A bioprinter's syringe pump must come off its carriage as a unit and go back to the same place. Taking x from the carriage's middle and z from its lower guide rod, the carriage's front face covers x ±35 and z -18 to 55 mm, carries two 90° cones (8 mm wide, 2.5 mm high) at (±25, 32), and lets M3 screws through at (±31, 17) and (-15, -15.5) that reach 6.5 mm beyond it. In front, the pump's flat foot and its clamp need M3 threads at (-12.5, 44), (-12.5, 29) and (-5.5, 51), and a chain mount on top needs one at x -27. A hand may press down with 20 N on the syringe, 56 mm ahead of the carriage; 150 are made a year, without moulds.

Two conical sockets find the carriage's cones, so position doesn't depend on the screws' clearance. A small hole behind each keeps the cone's tip from touching bottom.

The hand's 20 N makes 1.1 N m. The plate would tip about its lower edge, 35 mm below the upper two screws, so each is pulled with 16 N. Heat-set inserts in ABS hold that easily, and they bear repeated removal better than threads cut in plastic.

The plate is 7 mm thick: the carriage screws reach 6.5 mm and so end inside it, and the chain mount's 4 mm hole keeps 1.5 mm of wall on each side. The pump's foot and its clamp lie clear of the carriage screws. It covers the carriage's whole 70 x 73 mm face and swells downward round the lowest screw to keep material about its insert. The chain mount's insert goes into the top edge, in the middle of the thickness.

It prints flat on its back. The sockets narrow upward at 45°, so they need no support.

The model, in build123d:

```python
"""Tool plate."""

from build123d import *

INSERT_DEEP = 6.5  # hole for a heat-set insert of the slim series (M3 x 4 in 4.0, M4 x 6 in 5.0) and the screw's tip
TOWER_Y = 101.5
BRIDGE_Z = 195
X_ROD_Y = 75.5
CARRIAGE_X = 44
CARRIAGE_W = 70
CARRIAGE_FRONT = -11
CARRIAGE_FOOT = -18
CARRIAGE_TOP = 55
TOOL_T = 7
TOOL_SCREWS, PAD_SCREWS = [(-31, 17), (31, 17), (-15, -15.5)], [(-12.5, 44), (-12.5, 29)]
CONE_X, CONE_Z, CONE_D, CONE_H = 25, 32, 8, 2.5  # two cones locate the tool plate on the carriage
PUMP_X = 50.5
PUMP_Y = 133
PUMP_Z = 276.5
SPINE_Y = 18
SPINE_T = 8
HOLDER_SCREWS = [(-12, -6.5, -15.3), (-12, 0, -30.5), (13.5, 0, -33.5)]  # into spine, tool plate and pad
RIGHT, BACK, UP = Vector(1, 0, 0), Vector(0, 1, 0), Vector(0, 0, 1)
FRONT = -BACK
CUT = Mode.SUBTRACT
ABOVE, BELOW = (Align.CENTER, Align.CENTER, Align.MIN), (Align.CENTER, Align.CENTER, Align.MAX)


def seats(way, *points):
    """Places on a face, their z axes pointing out of it."""
    return [Location(Plane(point, z_dir=way)) for point in points]


def behind(places, depth):
    """The same holes, seen from the far face of a wall."""
    return [place * Pos(0, 0, -depth) * Rot(180, 0, 0) for place in places]


def moved(by, places):
    return [by * place for place in places]


def rect(a0, a1, b0, b1, r=0):
    return [(a0, b0, r), (a1, b0, r), (a1, b1, r), (a0, b1, r)]


def outline(corners, plane=Plane.XY):
    """A sketch from corners (a, b), or (a, b, radius) where they are rounded."""
    with BuildSketch(plane) as sketch:
        Polygon(*[corner[:2] for corner in corners], align=None)
        for a, b, *radius in corners:
            if any(radius):
                fillet(sketch.vertices().sort_by_distance((a, b, 0))[0], radius[0])
    return sketch.sketch


def prism(axis, start, end, corners, mode=Mode.ADD):
    """Extrudes an outline along x (drawn in y, z), y (drawn in x, z) or z (drawn in x, y)."""
    plane, way = {"x": (Plane.YZ.offset(start), RIGHT), "y": (Plane.XZ.offset(-start), BACK), "z": (Plane.XY.offset(start), UP)}[axis]
    extrude(outline(corners, plane), amount=end - start, dir=way, mode=mode)


def holes(places, d, depth, mouth=0):
    """Holes into a face, with a 90 degree countersink or lead-in if the mouth is wider."""
    with Locations(*places):
        Cylinder(d / 2, depth, align=BELOW, mode=CUT)
        if mouth:
            Cone(d / 2, mouth / 2, (mouth - d) / 2, align=BELOW, mode=CUT)


def insert_holes(places, depth=INSERT_DEEP, thread=3):
    holes(places, thread + 1, depth)


CARRIAGE_AT = Pos(CARRIAGE_X, TOWER_Y + X_ROD_Y, BRIDGE_Z)
TOOL_AT = CARRIAGE_AT * Pos(0, CARRIAGE_FRONT, 0)
PAD_AT = TOOL_AT * Pos(0, -TOOL_T, 0)
X_MOUNT_AT = CARRIAGE_AT * Pos(0, 0, CARRIAGE_TOP)
PUMP_AT = Pos(PUMP_X, PUMP_Y, PUMP_Z)
TOOL_SEATS = seats(BACK, *[(x, 0, z) for x, z in TOOL_SCREWS])
TOOL_CONES = seats(FRONT, *[(k * CONE_X, 0, CONE_Z) for k in (-1, 1)])
PAD_SEATS = seats(FRONT, *[(x, 0, z) for x, z in PAD_SCREWS])
X_MOUNT_SEATS = seats(UP, (-27, 8.5, 0), (-27, CARRIAGE_FRONT - TOOL_T / 2, 0))
TOOL_INSERTS = [*moved(PAD_AT, PAD_SEATS), *moved(PUMP_AT, seats(FRONT, (HOLDER_SCREWS[1][0], SPINE_Y + SPINE_T, HOLDER_SCREWS[1][2]))), X_MOUNT_AT * X_MOUNT_SEATS[1]]


def tool_bulge(front, back):
    """Carriage and tool plate swell round the lowest screw."""
    x, z = TOOL_SCREWS[2]
    prism("y", front, back, [(x - 8, z - 1), (x, z - 4.5, 5), (x + 8, z - 1)])


def tool_cones(places, mode):
    with Locations(*places):
        Cone(CONE_D / 2, CONE_D / 2 - CONE_H, CONE_H, align=ABOVE, mode=mode)


half = CARRIAGE_W / 2
with BuildPart() as plate:
    prism("y", -TOOL_T, 0, rect(-half, half, CARRIAGE_FOOT, CARRIAGE_TOP, 1))
    prism("z", CARRIAGE_FOOT + 1, CARRIAGE_FOOT + 12, [(-half, -TOOL_T), (-half, -TOOL_T - 5), (-half + 3, -TOOL_T - 5), (-half + 9, -TOOL_T)])
    tool_bulge(-TOOL_T, 0)
    tool_cones(TOOL_CONES, CUT)
    holes(behind(TOOL_CONES, 0), CONE_D - 2 * CONE_H, CONE_H + 0.6)
    insert_holes(TOOL_SEATS + moved(TOOL_AT.inverse(), TOOL_INSERTS[:3]), TOOL_T)
    insert_holes(moved(TOOL_AT.inverse(), TOOL_INSERTS[3:]))

result = plate.part
```
